- Carries the spindle, reader and dust ring of an optical encoder, and must lift out of the motor as a unit.
- Datum: the motor's rear face, z backward, y up.
- Motor: bore 58, 7 deep; four M4 threads on a 74 circle from 45°; 54 × 2 O-ring.
- Coupling: 18 across, turns in front of z −0.1.
- Spindle: head 12 across, inserted from behind. Two bearings, 16 outside, at z 4 to 9 and 12 to 17. A 0.7 spring lies before them, a 16 × 1 snap ring behind.
- Reader board: underside z 18; M2 screws at x ±8, y −16.5; 2 mm pins at x ±8, y −21.
- Dust ring: seat z 16.5, bore 50.5; three M2.5 at radius 28.5 from 90°.
- Code disc: 46 across, underside z 22.
- 100 °C. 10,000 yearly.

Disc and reader must keep their distance, so one rigid piece carries both. Its walls of 3 to 4 mm suit pressure die casting in A380, with 0.5 mm of skim on the faces that matter.

The 16.02 bearing seat runs from z 3.3 to 19.5, with the snap ring's groove in it. The 0.02 play lets the outer rings slide under the spring until they are bonded. The 13.5 hole in front passes the spindle's head.

The spigot is turned to 57.97 while the piece is held in that seat, so spindle and motor share an axis. Its O-ring groove has a floor of 54.8, which squeezes the 2 mm cord by about a fifth.

A 50 mm deck at z 18 carries the reader, and its rim places the dust ring on the ledge 1.5 below. The 84 mm flange has four screw holes and two M4 jacking threads, since the O-ring grips when the unit is pulled.

CAD program (FreeCAD, mm):

```python
"""Encoder base."""

from math import cos, radians, sin, tan

import FreeCAD as App
import Part
from FreeCAD import Vector

LEAD_IN = 0.5
INNER_DRAFT = 1.5
HOLDER_THREAD = (2.5, 0.45, 6.5, 8)
DRILL_POINT = 0.3  # height of a 118 degree point over its diameter
ENCODER_BEARING = (8, 16, 5, 10.6)  # 688
ENCODER_SEAT_D, ENCODER_CIRCLE, ENCODER_ANGLE = 58, 74, 45
SPIGOT_L, ENCODER_FLANGE_D, ENCODER_FLANGE_T, ENCODER_PLAY = 6, 84, 4, 0.03
ENCODER_O_RING = (54, 2, 54.8, 2.65, -2.9)
JACK_D = 4  # two of its M4 screws, run into these threads, lift the encoder out
SKIM = 0.5  # on the machined faces of its pressure die casting
TOWER_D, TOWER_ID, DECK_D, DECK_Z, DECK_T, LEDGE_Z = 57, 51, 50, 18, 4, 16.5
BOSS_D, BOSS_START, BOSS_END, BOSS_HOLE = 22, 1.5, 19.5, 13.5
ENCODER_BEARING_Z = 4
SPACER_L = 3
SPINDLE_SEAT_D = ENCODER_BEARING[1] + 0.02  # the outer rings slide in it until they are bonded
SPINDLE_SPRING = (15.7, 12.6, 0.2, 0.7, 3)  # outside, inside, thickness, fitted height, waves
SPRING_Z = ENCODER_BEARING_Z - SPINDLE_SPRING[3]
SECOND_BEARING_Z = ENCODER_BEARING_Z + ENCODER_BEARING[2] + SPACER_L
HUB_Z = SECOND_BEARING_Z + ENCODER_BEARING[2]
SNAP_RING = (16.6, 1, 1.1)  # groove, thickness, groove's width
SNAP_GROOVE_Z = HUB_Z + SNAP_RING[1] - SNAP_RING[2]  # the spring holds the ring on the groove's rear wall
HOLDER_R = 28.5
HOLDER_ANGLE = 90
POST_D = 7
DETECTOR_PITCH = 16
DETECTOR_SCREW_R = 16.5
DETECTOR_PIN_D = 2
DETECTOR_PIN_PITCH = 16
DETECTOR_PIN_R = 21
M4_HOLE = 4.5


def slope(length, angle):
    return length * tan(radians(angle))


def section(*points):
    """A half section through the axis, from (radius, z) corners; a third number rounds its corner."""
    corners = [Vector(point[0], 0, point[1]) for point in points]
    edges, ends = [], []
    for i, (corner, point) in enumerate(zip(corners, points)):
        start = end = corner
        if len(point) == 3:
            radius = point[2]
            back = (corners[i - 1] - corner).normalize()
            ahead = (corners[(i + 1) % len(corners)] - corner).normalize()
            half_angle = back.getAngle(ahead) / 2
            start = corner + back * (radius / tan(half_angle))
            end = corner + ahead * (radius / tan(half_angle))
            middle = corner + (back + ahead).normalize() * (radius / sin(half_angle) - radius)
            edges.append(Part.Arc(start, middle, end).toShape())
        ends.append((start, end))
    for i, (start, _) in enumerate(ends):
        edges.append(Part.LineSegment(ends[i - 1][1], start).toShape())
    return Part.Face(Part.Wire(Part.sortEdges(edges)[0]))


def revolve(face):
    """A full turn of a half section about the z axis."""
    solid = face.revolve(Vector(0, 0, 0), Vector(0, 0, 1), 360)
    if solid.Volume < 0:
        solid.reverse()
    return solid


def polar(radius, count, start=0, z=0):
    """Evenly spaced points on a circle about the z axis."""
    angles = [radians(start + 360 * i / count) for i in range(count)]
    return [Vector(radius * cos(a), radius * sin(a), z) for a in angles]


def drafted_pin(d, length, draft=INNER_DRAFT):
    """A boss or core pin that narrows from d at z = 0 along +z."""
    return Part.makeCone(d / 2, d / 2 - slope(length, draft), length)


def tapped_hole(d, pitch, depth, drilled):
    """A blind tapped hole that enters at z = 0 and runs along +z."""
    core = round(d - pitch + 0.001, 1) if d > 2.5 else d - pitch
    return revolve(section((0, 0), (d / 2, 0), (d / 2, depth), (core / 2, depth), (core / 2, drilled), (0, drilled + DRILL_POINT * core)))


DOWN = App.Rotation(Vector(1, 0, 0), 180)  # turns +z to -z


def encoder_casting():
    spigot, flange, tower, inside, boss, seat = ENCODER_SEAT_D / 2 + SKIM, ENCODER_FLANGE_D / 2, TOWER_D / 2, TOWER_ID / 2, BOSS_D / 2, ENCODER_BEARING[1] / 2
    ceiling, deck, ledge = DECK_Z - DECK_T, DECK_Z + SKIM, LEDGE_Z + SKIM
    half = section(
        (inside, -SPIGOT_L - SKIM), (spigot - 0.2, -SPIGOT_L - SKIM), (spigot + 0.1, -SKIM, 0.8), (flange, -SKIM), (flange - 0.2, ENCODER_FLANGE_T), (tower + 0.4, ENCODER_FLANGE_T, 1),
        (tower, ledge), (DECK_D / 2 + SKIM + 0.1, ledge), (DECK_D / 2 + SKIM, deck), (boss + SKIM + 0.1, deck), (boss + SKIM, BOSS_END + SKIM), (seat - 0.3, BOSS_END + SKIM),
        (seat - 1, SPRING_Z + SKIM), (BOSS_HOLE / 2 - 0.3, SPRING_Z + SKIM), (BOSS_HOLE / 2 - 0.5, BOSS_START), (boss, BOSS_START), (boss + 0.6, ceiling, 1), (inside - 0.8, ceiling, 1))
    posts = []
    for point in polar(HOLDER_R + 0.6, 3, HOLDER_ANGLE, ENCODER_FLANGE_T - 1):
        posts.append(drafted_pin(POST_D, ledge - ENCODER_FLANGE_T + 1).translated(point))
    return revolve(half).multiFuse(posts).removeSplitter()


spigot, seat, groove, deck = (ENCODER_SEAT_D - ENCODER_PLAY) / 2, SPINDLE_SEAT_D / 2, SNAP_RING[0] / 2, DECK_D / 2
_, _, groove_d, groove_w, groove_z = ENCODER_O_RING
low, high, out = groove_z - groove_w / 2, groove_z + groove_w / 2, ENCODER_FLANGE_D
part = encoder_casting()
part = part.cut(revolve(section(
    (TOWER_ID / 2 - 2, -SPIGOT_L - 1), (out, -SPIGOT_L - 1), (out, 0), (spigot, 0), (spigot, high), (groove_d / 2, high), (groove_d / 2, low), (spigot, low),
    (spigot, LEAD_IN - SPIGOT_L), (spigot - LEAD_IN, -SPIGOT_L), (TOWER_ID / 2 - 2, -SPIGOT_L))))
turned = section(
    (0, BOSS_END + 1), (out, BOSS_END + 1), (out, LEDGE_Z), (deck, LEDGE_Z), (deck, DECK_Z - 0.3), (deck - 0.3, DECK_Z), (BOSS_D / 2, DECK_Z), (BOSS_D / 2, BOSS_END), (seat + 0.3, BOSS_END), (seat, BOSS_END - 0.3),
    (seat, SNAP_GROOVE_Z + SNAP_RING[2]), (groove, SNAP_GROOVE_Z + SNAP_RING[2]), (groove, SNAP_GROOVE_Z), (seat, SNAP_GROOVE_Z), (seat, SPRING_Z), (BOSS_HOLE / 2, SPRING_Z), (BOSS_HOLE / 2, 0), (0, 0))
part = part.cut(revolve(turned))

holes = []
for point in polar(ENCODER_CIRCLE / 2, 4, ENCODER_ANGLE, -1):
    holes.append(Part.makeCylinder(M4_HOLE / 2, ENCODER_FLANGE_T + 2, point))
for point in polar(ENCODER_CIRCLE / 2, 2, 0, -1):
    holes.append(Part.makeCylinder(JACK_D / 2, ENCODER_FLANGE_T + 2, point))
for point in polar(HOLDER_R, 3, HOLDER_ANGLE, LEDGE_Z):
    hole = tapped_hole(*HOLDER_THREAD)
    hole.Placement = App.Placement(point, DOWN)
    holes.append(hole)
for side in (-1, 1):
    holes.append(Part.makeCylinder(1, DECK_T + 2, Vector(side * DETECTOR_PITCH / 2, -DETECTOR_SCREW_R, DECK_Z - DECK_T - 1)))  # M2
    holes.append(Part.makeCylinder(DETECTOR_PIN_D / 2, DECK_T + 2, Vector(side * DETECTOR_PIN_PITCH / 2, -DETECTOR_PIN_R, DECK_Z - DECK_T - 1)))

result = part.cut(holes).removeSplitter()
Part.show(result)
```
